The rear leg of an easel must be held at its working angle against pushes both ways, and let go by hand. Your part does this from a hinge on the front spreader; its hinge axis is the datum.

The hinge has two ears with inner faces 20.2 mm each side of the middle, a 1.2 mm washer inside each, and 5 mm rivets whose 1.5 mm heads lie inside your part.

The rear leg is 25 mm square. In use your part rises 3° towards the back, measured from square to the front legs. Measured along it, the leg's centre line crosses 217 mm behind the datum. There the leg's left wall carries a sleeve, 8 mm in diameter and 9.5 mm long, centred 4 mm below the datum. The leg swings back from the front, and the part must engage by its own weight. Released, the leg must still be stopped a few degrees further out.

Load: 127 N, pull or push, at the sleeve. Folded, it hangs along the leg. 30,000 a year.

A hairpin round the leg holds, guides and stops it in one piece. It is S355 flat bar, 20 × 3 mm on edge, cropped, pierced and bent twice at a 5 mm radius, then tumbled and powder coated.

The arms are 31 mm apart inside. That leaves 3 mm on each side of the leg, enough to pass the rivet heads.

The left arm has a notch in its lower edge, 217 mm from the hinge, 8.6 mm wide and 10 mm deep. The arm rides on the sleeve as the leg swings back, then drops. A 2 mm chamfer on the hinge side leads the sleeve in. Above the notch 10 × 3 mm of bar remains; the off-centre load gives it about 27 MPa.

The closed end's inner face is 282 mm from the hinge, some 50 mm behind the leg. With the notch lifted, it stops the leg.

The model, in CadQuery:

```python
"""Stay. A hairpin round the rear leg. Latched, it rises only 3° from square to the front legs, so that just a twentieth of its pull lifts on the spreader."""

from math import asin, cos, degrees, radians, sin
import cadquery as cq

TUBE = 25
LEG_X = 32  # front rivets, each side of the middle
REAR_ANGLE = 19
REAR_Y = 5
REAR_Z = -2
SPREADER_AT = 700  # down the leg from its rivet
PIVOT_HOLE = 5.3
PLAY = 0.5  # beside each face that turns freely
WIDE_T, SHIM_T = 1.2, 0.5  # nylon washers at the centre and the stay, and between link and leg
LINK_L = 236
LINK_T = 4
LINK_DROP = 14  # the centre joint stops this far past the line of the outer pivots
JOGGLE = LINK_T + WIDE_T
LINK_ANGLE = degrees(asin(LINK_DROP / LINK_L))
LINK_Y = -TUBE / 2 - SHIM_T - LINK_T
STAY_L, STAY_W, STAY_T, STAY_R, STAY_RISE = 285, 20, 3, 5, 3
STAY_IN = TUBE / 2 + 3
SLEEVE_D = 8
CATCH_W, CATCH_H, CATCH_LEAD = 8.6, 10, 2
CATCH_Z = CATCH_H - STAY_W / 2 - SLEEVE_D / 2  # the sleeve's middle
CLEVIS_PIN = 27
CLEVIS_Y = LINK_Y + JOGGLE + LINK_T + WIDE_T
CLEVIS_IN = STAY_IN + STAY_T + WIDE_T + PLAY
SPLAY = degrees(asin((LINK_L * cos(radians(LINK_ANGLE)) - LEG_X) / SPREADER_AT))
CENTRE_Z = -SPREADER_AT * cos(radians(SPLAY)) - LINK_DROP
# along the stay from its pivot to the middle plane of the rear leg
CATCH_Y = (
    (REAR_Y - CLEVIS_Y - CLEVIS_PIN) * cos(radians(REAR_ANGLE))
    + (REAR_Z - CENTRE_Z) * sin(radians(REAR_ANGLE))
    - CATCH_Z * sin(radians(REAR_ANGLE - STAY_RISE))
) / cos(radians(REAR_ANGLE - STAY_RISE))


def rounded_block(half_width, end, radius):
    """A block from the open end of the hairpin to its bend, with the bend's corners rounded."""
    return (
        cq.Workplane("XY", origin=(0, -STAY_W / 2, 0))
        .box(2 * half_width, end + STAY_W / 2, STAY_W, centered=(True, False, True))
        .edges("|Z and >Y")
        .fillet(radius)
    )


arm = STAY_IN + STAY_T / 2
pivot = cq.Workplane("YZ").circle(PIVOT_HOLE / 2).extrude(CLEVIS_IN, both=True)
catch = (
    cq.Workplane("YZ")
    .center(CATCH_Y, -STAY_W / 2)
    .slot2D(2 * CATCH_H, CATCH_W, 90)
    .extrude(-CLEVIS_IN)
)
stay = (
    rounded_block(STAY_IN + STAY_T, STAY_L, STAY_R + STAY_T)
    .cut(rounded_block(STAY_IN, STAY_L - STAY_T, STAY_R))
    .cut(pivot)
    .cut(catch)
    .edges("|X")
    .edges(cq.selectors.NearestToPointSelector((-arm, CATCH_Y - CATCH_W / 2, -STAY_W / 2)))
    .chamfer(CATCH_LEAD)
)

result = stay
```
